One wall of a welded box beam, which juts from a lifting head and carries a flap-folding arm. Positions are (u, v) in mm: u from the front face of the head's cross tubes, v up from the head's sole.

- Tubes meet the wall at v 30 to 110 and 310 to 370.
- An 8 mm floor lies on v 210, u 423 to 731.
- The roof's top is at v 343 to u 377, then climbs 13.7° to u 838.
- Cross posts, M8: (482, 271), (527, 277), (808, 332).
- Guide pads, M4: (699, 307), (882, 282), (907, 318), (926, 318).
- Hood, M6: (863, 414), (886, 452). Regulator, M6: (119, 300).
- A stay, M6 from outside only: (29, 125), (64, 125).
- Air tubes cross at (57, 265) and (201, 265).

Box flaps reach v 190 beyond u 839. The arm's cylinder pushes 754 N between the last two posts. 60 a year.

Everything here is a position in one plane, so the wall is one flat laser-cut sheet of S235. The cut places the posts, pads and hood relative to each other, and no jig is needed for them.

It is 4 mm thick. The stay's two screws have no nut behind them, so their holes are tapped, and 4 mm gives M6 four threads. The other holes are clear: 9 mm for the posts, 4.5 for the pads and 6.6 for hood and regulator.

The wall is deepest at the tubes, from v 30 to 344, where the beam's bending moment is greatest. It then rises to v 210 to sit on the floor plate's level. Past the floor it steps up to v 248, 58 mm over the flaps. The top edge follows the roof, and the wall ends at u 942.

Windows of 60 mm let the air tubes through at u 57 and 201. A third in the row, at u 345, takes no tube and only saves 89 g.

The model, in OpenSCAD:

```openscad
// Beam plate. The posts are screwed tight to it. Here x is the brief's u + 671, z is its v, and y runs through the sheet.

$fn = 96;

COLUMN_X = 641;
CROSSBEAM_W = 60;
BEAM_FRONT = COLUMN_X + CROSSBEAM_W / 2;
ARM_T = 4;
ARM_FLOOR_V = 210;
ARM_TOP_V = 344;
ARM_OUTLINE = [
    [BEAM_FRONT, 30], [765, 40, 20], [850, ARM_FLOOR_V, 20], [1412, ARM_FLOOR_V, 6],
    [1428, 248, 10], [1613, 248, 8], [1613, 400, 10], [1562, 469, 8],
    [1032, ARM_TOP_V, 200], [BEAM_FRONT, ARM_TOP_V]
];
ARM_WINDOWS = [[728, 265], [872, 265], [1016, 265]];
WINDOW_D = 60;
KICK_PIVOT = [1479, 332];
KICK_ANCHOR = [1198, 277];
ARM_POST = [1153, 271];
GUIDE_SCREWS = [[1370, 307], [1553, 282], [1578, 318], [1597, 318]];
HOOD_SCREWS = [[1534, 414], [1557, 452]];
STAY_SCREWS = [[700, 125], [735, 125]];
REGULATOR_AT = [790, 300];

POST_SEATS = [ARM_POST, KICK_ANCHOR, KICK_PIVOT];
post_hole = 9;

corner_steps = 24;  // segments in each rounded corner

function xy(p) = [p[0], p[1]];
function unit(v) = v / norm(v);

// Points of an arc of radius r that is tangent to both sides of the corner at here.
function rounded(before, here, after, r) =
    let (
        back = unit(before - here),
        on = unit(after - here),
        half = acos(back * on) / 2,
        centre = here + unit(back + on) * r / sin(half),
        first = here + back * r / tan(half) - centre,
        start = atan2(first[1], first[0]),
        turn = sign(on[0] * back[1] - on[1] * back[0]) * (180 - 2 * half)
    )
    [for (i = [0 : corner_steps])
        let (a = start + turn * i / corner_steps)
        centre + r * [cos(a), sin(a)]];

// A profile through corners [u, v] or [u, v, radius].
module outline(corners) {
    n = len(corners);
    polygon([
        for (k = [0 : n - 1])
            let (here = xy(corners[k]))
            each len(corners[k]) > 2
                ? rounded(xy(corners[(k + n - 1) % n]), here, xy(corners[(k + 1) % n]), corners[k][2])
                : [here]
    ]);
}

module circles(d, points) {
    for (p = points)
        translate(p) circle(d = d);
}

translate([0, ARM_T, 0])
    rotate([90, 0, 0])
        linear_extrude(height = ARM_T)
            difference() {
                outline(ARM_OUTLINE);
                circles(WINDOW_D, ARM_WINDOWS);
                circles(post_hole, POST_SEATS);
                circles(4.5, GUIDE_SCREWS);
                circles(6.6, concat(HOOD_SCREWS, [REGULATOR_AT]));
                circles(6, STAY_SCREWS);
            }
```
